- Fills a cupboard door's frame and carries its decoration, a raised field with stepped sides in the 1930s manner. Datum: the door's centre and the frame's front face.
- Frame opening: 188.5 wide, 324 high. All four sides have a groove 10 deep and 6.2 wide, centred 11 behind the front face.
- The frame is 80 wide all round. A handle's 20 mm rose has its centre 132 to one side.
- A separate moulded strip, 7 wide and 6 high, runs down the middle and stands half sunk.
- No load beyond a knock from a knee.
- The room's air goes from dry to damp. The panel must not split, push the frame apart or show a gap.
- It will be sanded and refinished one day.
- 240 a year.

Solid wood this wide moves, so the panel floats and its decoration hides the joint. It is edge-glued from quarter-sawn teak with the grain upright, routed on the front and grooved round its edges to form the tongue.

A 6 mm tongue, 207 mm wide, enters the grooves with 0.75 mm of room at each side. From dry air to damp, some 7 points of moisture, quarter-sawn teak moves 0.7%: 1.45 mm in 1.5. Flat-sawn boards would move 1.3%, or 2.7 mm, and push the frame apart, so they must not be used. Along the grain 0.5 mm at each end is enough.

The field stands 6 mm proud and laps over the frame. It is 226 mm wide at the top and narrows by two 8.5 mm steps on each side to 192, so even there it covers the opening's edge by 1.75 mm. Top and bottom end in shallow points, 386 mm apart. At its widest it stays 9 mm clear of the handle's rose.

The inner corners of the steps have a 2 mm radius for the cutter, and the front edges are rounded to 5 mm. A channel 7.2 wide and 3 deep takes the strip.

The part in OpenSCAD (millimetres):

```openscad
// Door panel.

$fn = 96;

WIDTH = 796;
POST = 36;
BASE_H = 75;
MID_Z = 614;
RAIL_H = 45;
FLAT_T = 24;
UPRIGHT = 20;
SPAN = WIDTH - 2 * POST;
FLOOR_Z = BASE_H + RAIL_H;
GAP = 1.5;  // round doors and lid
LOCK_GAP = 2;  // where a door's edge swings past the upright
PLAY = 0.5;
FIT = 0.2;
GROOVE = 10;
PANEL_T = 6;
TONGUE = GROOVE - PLAY;
SWELL = 1.5;  // across its grain a wide panel has SWELL of room at each edge, a door's half of it
DOOR_STOP = 5;
DOOR_FIELD = [226, 336, 25];
FIELD_H = 6;
FIELD_R = 5;
FIELD_STEP = 8.5;
STEP_R = 2;
BEAD_W = 7;
BEAD_SINK = 3;
DOOR_T = 22;
DOOR_FRAME = 80;
DOOR_W = (SPAN - UPRIGHT) / 2 - GAP - LOCK_GAP;
DOOR_H = MID_Z - FLAT_T / 2 - FLOOR_Z + DOOR_STOP - 2 * GAP;

eps = 0.01;

function span(size, middle = 0) = [middle - size / 2, middle + size / 2];

// A box between two bounds on each axis.
module block(x, y, z) {
    translate([x[0], y[0], z[0]])
        cube([x[1] - x[0], y[1] - y[0], z[1] - z[0]]);
}

// Unit normal to the left of the line from a to b.
function normal(a, b) = let (t = (b - a) / norm(b - a)) [-t.y, t.x];

// A counterclockwise outline with every side moved inwards by d, corners kept sharp.
function inset(pts, d) = let (n = len(pts)) [
    for (i = [0 : n - 1])
        let (
            a = normal(pts[(i + n - 1) % n], pts[i]),
            b = normal(pts[i], pts[(i + 1) % n])
        )
        pts[i] + d * (a + b) / (1 + a * b)
];

// A plate on z = 0 with its top edge rounded by r.
module rounded_plate(pts, h, r) {
    n = len(pts);
    steps = $fn / 4;
    rings = [
        [0, 0],
        for (i = [0 : steps])
            let (a = 90 * i / steps)
            [r * (1 - cos(a)), h - r + r * sin(a)]
    ];
    last = (len(rings) - 1) * n;

    polyhedron(
        points = [
            for (ring = rings, p = inset(pts, ring[0])) [p.x, p.y, ring[1]]
        ],
        faces = [
            [for (i = [0 : n - 1]) i],
            for (k = [0 : len(rings) - 2], i = [0 : n - 1])
                let (j = (i + 1) % n)
                [k * n + i, (k + 1) * n + i, (k + 1) * n + j, k * n + j],
            [for (i = [n - 1 : -1 : 0]) last + i]
        ],
        convexity = 4
    );
}

field = DOOR_FIELD;
width = DOOR_W - 2 * DOOR_FRAME;
height = DOOR_H - 2 * DOOR_FRAME;
thick = DOOR_T;
room = SWELL / 2;
flush = false;

half = field[0] / 2;
edge = field[1] / 2;
point = field[1] / 2 + field[2];
right = [
    for (k = [0 : 2], j = [0, 1])
        [half - k * FIELD_STEP, edge - (k + j) * 2 * edge / 3]
];

// The right side from top to bottom, with the inner corners of its steps rounded.
side = [
    for (i = [0 : len(right) - 1])
        each (i == 2 || i == 4)
            ? [for (a = [90 : 360 / $fn : 180]) right[i] + STEP_R * [1 + cos(a), sin(a) - 1]]
            : [right[i]]
];
outline = [
    [0, point],
    for (p = side) [-p.x, p.y],
    [0, -point],
    for (i = [len(side) - 1 : -1 : 0]) side[i]
];

module panel() {
    difference() {
        rounded_plate(outline, FIELD_H, FIELD_R);
        block(span(BEAD_W + FIT), span(2 * point + 2 * eps), [FIELD_H - BEAD_SINK, FIELD_H + eps]);
    }
    block(span(width - 2 * room), span(height - 2 * PLAY), [flush ? -thick : -thick / 2, eps]);
    block(span(width + 2 * (GROOVE - room)), span(height + 2 * TONGUE), span(PANEL_T, -thick / 2));
}

panel();
```
